Core of a micro servo's case: it locates motor, gears, output bearing and angle sensor. 10,000 a year; its outside shows the brand's red, which must not flake.

Datum: middle of the lower face; z up, all axes at y 0.

- Shells above (z 11.1) and below: 23 x 12 mm. The upper one, with walls of 0.7 mm, fits over a lip 0.6 mm high on this part; the lower one's own lip, 0.6 mm high, enters this part at the +x end. M1.2 screws pass on 20.8 x 9.8 mm.
- Motor, x -5.15: 12 mm, top at z 9.4; nose 2.99 x 0.9 mm; pinion 2.14 mm across, up to z 11.7.
- Pin 1.24 mm, x -1.05: 110 N at stall. Its lowest wheel, 6.8 mm across, has its underside at z 11.1, on a 0.1 mm washer, and meshes with the motor pinion.
- Pin 0.84 mm, x -5.85: its gear starts at z 12.35 and has a hollow 3.5 mm wide, 1.4 mm deep.
- Bearing, bore 4 mm, x 5.55, z 12.1 to 14.1: 93 N.
- Sensor below it: 8 x 3 mm, with a flat 3.4 mm from its axis toward the motor, top at z 9.4, bush 2.48 x 3 mm.
- Circuit board, 0.8 mm thick, underside at z 0.7, +x half.

Everything that sets a gear centre at the deck belongs in this one piece. It is milled from 6061-T6, with the pin seats and the post cut in one set-up from above. Red anodising puts the colour in the oxide, where it cannot flake like paint.

The motor's nose fits a reamed 3 mm pilot, which sets the first mesh. The 0.84 mm pin falls 0.7 mm from the motor's axis, so a tower bridges the pinion and carries a 3 mm boss inside the gear's hollow. That gives the pin a seat 1.5 mm deep. A 7.2 mm well takes the lowest wheel and opens into the pinion's room.

The bearing sits on a 3.995 mm post, whose 2.5 mm bore centres the sensor. Its 93 N acts 1 mm above the foot: 93 / 5.3 mm³ = 18 MPa.

The motor's bore breaks through the sides, so 3 mm slots clear the feather edges. The board rests against a shoulder at z 1.5.

The model, in FreeCAD:

```python
"""Middle body. Origin: the middle of the lower seam. Names that end in _Z are heights above the servo's base, 8.2 mm below it."""

import math
import FreeCAD as App
import Part
from FreeCAD import Vector

LENGTH, WIDTH, CORNER_R = 23, 12, 1
LOWER_SEAM_Z = 8.2
UPPER_SEAM_Z = 19.3
SLOT_W = 3
SLOT_TOP_Z = 18.3
SCREW_GRID = (20.8, 9.8)
SCREW_HOLE_D = 1.4
WALL = 0.7
ROOM_CHAMFER, ROOM_R = 2.5, 2.2  # solid corners round the screws
LIP_H, LIP_PLAY = 0.6, 0.03  # the lips that locate both seams, play a side
LEDGE = 0.6  # the cup's lip and the shoulder over the board
LEAD_IN = 0.3
PIN_LEAD_IN = 0.15
WELL_D, WELL_Z = 7.2, 19.2  # recess in the deck for the first wheel
TOWER_D, TOWER_Z = 4.6, 20.4  # bridges the motor pinion
PIN_BOSS_D, PIN_BOSS_Z = 3, 21.85  # stands on the tower, inside the second gear, and grips the outer pin
PINION_ROOM_D, PINION_ROOM_Z = 2.8, 20.05
NOSE_SEAT_D, NOSE_SEAT_Z = 3, 18.6  # reamed: it centres the motor, and so sets the first mesh
POST_FOOT_D, POST_BORE_D = 4.8, 2.5  # carries the lower bearing; its reamed bore centres the potentiometer
BAY_Z, REBATE_X = 15.8, 0  # ceiling of the electronics bay; where the board's rebate begins
SLOT_RUN_IN = 4.5  # the slots' round ends, from the centre line


class Gear:
    """Involute teeth."""

    def __init__(self, module, teeth):
        self.module = module
        self.teeth = teeth

    @property
    def pitch_r(self):
        return self.module * self.teeth / 2


MOTOR_PINION = Gear(0.2, 8)  # comes fitted to the motor
WHEEL_1 = Gear(0.2, 33)
FINE_PINION, FINE_WHEEL = Gear(0.2, 11), Gear(0.2, 37)  # second and third mesh
COARSE_PINION, OUTPUT_WHEEL = Gear(0.3, 11), Gear(0.3, 33)
OUTPUT_X = 5.55
MIDDLE_PIN_X = OUTPUT_X - OUTPUT_WHEEL.pitch_r - COARSE_PINION.pitch_r
OUTER_PIN_X = MIDDLE_PIN_X - FINE_WHEEL.pitch_r - FINE_PINION.pitch_r
MOTOR_X = MIDDLE_PIN_X - WHEEL_1.pitch_r - MOTOR_PINION.pitch_r
MIDDLE_BORE_D = 1.25
OUTER_BORE_D = 0.85
MIDDLE_PIN_Z = 17.9
OUTER_PIN_Z = 20.35
LOWER_BEARING = (4, 7, 2)
POST_D = 3.995
OUTPUT_Z = 20.3
RELIEF_H = 0.1
MOTOR_TOP_Z = 17.6
MOTOR_BORE_D = 12.04
POT_D = 8
POT_FLAT = 3.4
POT_PLAY = 0.1
BOARD_T = 0.8
BOARD_END_PLAY = 0.1
LIP_Z = LOWER_SEAM_Z + LIP_H
BOARD_Z = LIP_Z + BOARD_END_PLAY  # soft pads in the lower shell press the board up against its shoulder
SCREW_PLACES = [(i * SCREW_GRID[0] / 2, j * SCREW_GRID[1] / 2) for i in (-1, 1) for j in (-1, 1)]
DECK_Z = UPPER_SEAM_Z + LIP_H
REBATE_Z = BOARD_Z + BOARD_T
POST_TOP_Z = OUTPUT_Z + LOWER_BEARING[2] - RELIEF_H
DECK_SEATS = [(MIDDLE_PIN_X, MIDDLE_BORE_D, WELL_Z, MIDDLE_PIN_Z), (OUTER_PIN_X, OUTER_BORE_D, PIN_BOSS_Z, OUTER_PIN_Z)]


def z(height):
    return height - LOWER_SEAM_Z


def rounded_polygon(points, radius):
    """A face in the XY plane with every corner rounded."""
    points = [Vector(x, y, 0) for x, y in points]
    corners = []
    for i, p in enumerate(points):
        back = (points[i - 1] - p).normalize()
        ahead = (points[(i + 1) % len(points)] - p).normalize()
        half = back.getAngle(ahead) / 2
        inward = (back + ahead).normalize()
        run = radius / math.tan(half)
        middle = p + inward * (radius / math.sin(half) - radius)
        corners.append((p + back * run, middle, p + ahead * run))
    edges = []
    for i, (start, middle, end) in enumerate(corners):
        edges.append(Part.LineSegment(corners[i - 1][2], start).toShape())
        edges.append(Part.Arc(start, middle, end).toShape())
    return Part.Face(Part.Wire(edges))


def case_outline():
    x, y = LENGTH / 2, WIDTH / 2
    return rounded_polygon([(-x, -y), (x, -y), (x, y), (-x, y)], CORNER_R)


def room_outline(inset=0.0, start=None):
    """The plan of the room inside the walls; with start, only the output end from that x on."""
    x, y = LENGTH / 2 - WALL - inset, WIDTH / 2 - WALL - inset
    cut = ROOM_CHAMFER - inset * (2 - math.sqrt(2))
    right = [(x - cut, -y), (x, cut - y), (x, y - cut), (x - cut, y)]
    left = [(-a, -b) for a, b in right] if start is None else [(start + inset, y), (start + inset, -y)]
    return rounded_polygon(right + left, ROOM_R - (inset if inset < LEDGE else 0))


def slot_outline(side):
    """One slot, from its round end out through the wall."""
    x1, x2 = MOTOR_X - SLOT_W / 2, MOTOR_X + SLOT_W / 2
    y1, y2 = side * SLOT_RUN_IN, side * WIDTH
    sides = Part.makePolygon([Vector(x1, y1, 0), Vector(x1, y2, 0), Vector(x2, y2, 0), Vector(x2, y1, 0)])
    end = Part.Arc(Vector(x2, y1, 0), Vector(MOTOR_X, side * (SLOT_RUN_IN - SLOT_W / 2), 0), Vector(x1, y1, 0))
    return Part.Face(Part.Wire(sides.Edges + [end.toShape()]))


def pot_outline(play=0.0):
    """The potentiometer's plan about its own axis, with the flat toward the motor."""
    r, flat = POT_D / 2 + play, POT_FLAT + play
    # Centre of the upper corner's rounding, which touches both the flat and the circle
    cx = ROOM_R - flat
    cy = math.sqrt((r - ROOM_R) ** 2 - cx ** 2)
    centre = Vector(cx, cy, 0)
    outward = Vector(cx, cy, 0).normalize()
    on_flat = Vector(-flat, cy, 0)
    middle = centre + (outward + Vector(-1, 0, 0)).normalize() * ROOM_R
    on_circle = outward * r

    def below(p):
        return Vector(p.x, -p.y, 0)

    return Part.Face(Part.Wire([
        Part.LineSegment(on_flat, below(on_flat)).toShape(),
        Part.Arc(below(on_flat), below(middle), below(on_circle)).toShape(),
        Part.Arc(below(on_circle), Vector(r, 0, 0), on_circle).toShape(),
        Part.Arc(on_circle, middle, on_flat).toShape(),
    ]))


def extrude(face, height):
    return face.extrude(Vector(0, 0, height))


def cylinder(diameter, x, bottom_z, top_z, y=0):
    return Part.makeCylinder(diameter / 2, top_z - bottom_z, Vector(x, y, z(bottom_z)))


def chamfer_top(shape, size):
    top = max(e.CenterOfMass.z for e in shape.Edges)
    return shape.makeChamfer(size, [e for e in shape.Edges if e.CenterOfMass.z > top - 0.001])


case = extrude(case_outline(), z(UPPER_SEAM_Z))
# Gear deck: its edge is the lip for the cover
deck = extrude(room_outline(LIP_PLAY), LIP_H)
deck.translate(Vector(0, 0, z(UPPER_SEAM_Z)))
deck = chamfer_top(deck, LEAD_IN)
foot = cylinder(POST_FOOT_D, OUTPUT_X, DECK_Z, OUTPUT_Z)
post = chamfer_top(cylinder(POST_D, OUTPUT_X, DECK_Z, POST_TOP_Z), LEAD_IN)
tower = cylinder(TOWER_D, MOTOR_X, DECK_Z, TOWER_Z)
pin_boss = cylinder(PIN_BOSS_D, OUTER_PIN_X, TOWER_Z, PIN_BOSS_Z)
body = case.multiFuse([deck, foot, post, tower, pin_boss]).removeSplitter()

cuts = [cylinder(WELL_D, MIDDLE_PIN_X, WELL_Z, PIN_BOSS_Z)]
for x, seat_d, mouth_z, floor_z in DECK_SEATS:
    cuts.append(Part.makeCone(seat_d / 2, seat_d / 2 + PIN_LEAD_IN, PIN_LEAD_IN, Vector(x, 0, z(mouth_z) - PIN_LEAD_IN)))
    cuts.append(cylinder(seat_d, x, floor_z, mouth_z))
# From below: motor seat, slots, electronics bay, board rebate and sensor pocket
cuts.append(cylinder(MOTOR_BORE_D, MOTOR_X, LOWER_SEAM_Z, MOTOR_TOP_Z))
cuts.append(cylinder(NOSE_SEAT_D, MOTOR_X, LOWER_SEAM_Z, NOSE_SEAT_Z))
cuts.append(cylinder(PINION_ROOM_D, MOTOR_X, LOWER_SEAM_Z, PINION_ROOM_Z))
for side in (-1, 1):
    cuts.append(extrude(slot_outline(side), z(SLOT_TOP_Z)))
cuts.append(extrude(room_outline(LEDGE), z(BAY_Z)))  # the bay's motor end falls inside the motor's bore
cuts.append(extrude(room_outline(start=REBATE_X), z(REBATE_Z)))
cuts.append(extrude(pot_outline(POT_PLAY), z(MOTOR_TOP_Z)).translated(Vector(OUTPUT_X, 0, 0)))
cuts.append(cylinder(POST_BORE_D, OUTPUT_X, LOWER_SEAM_Z, POST_TOP_Z))
for x, y in SCREW_PLACES:
    cuts.append(cylinder(SCREW_HOLE_D, x, LOWER_SEAM_Z, UPPER_SEAM_Z, y))
for tool in cuts:
    body = body.cut(tool)

result = body.removeSplitter()
Part.show(result)
```
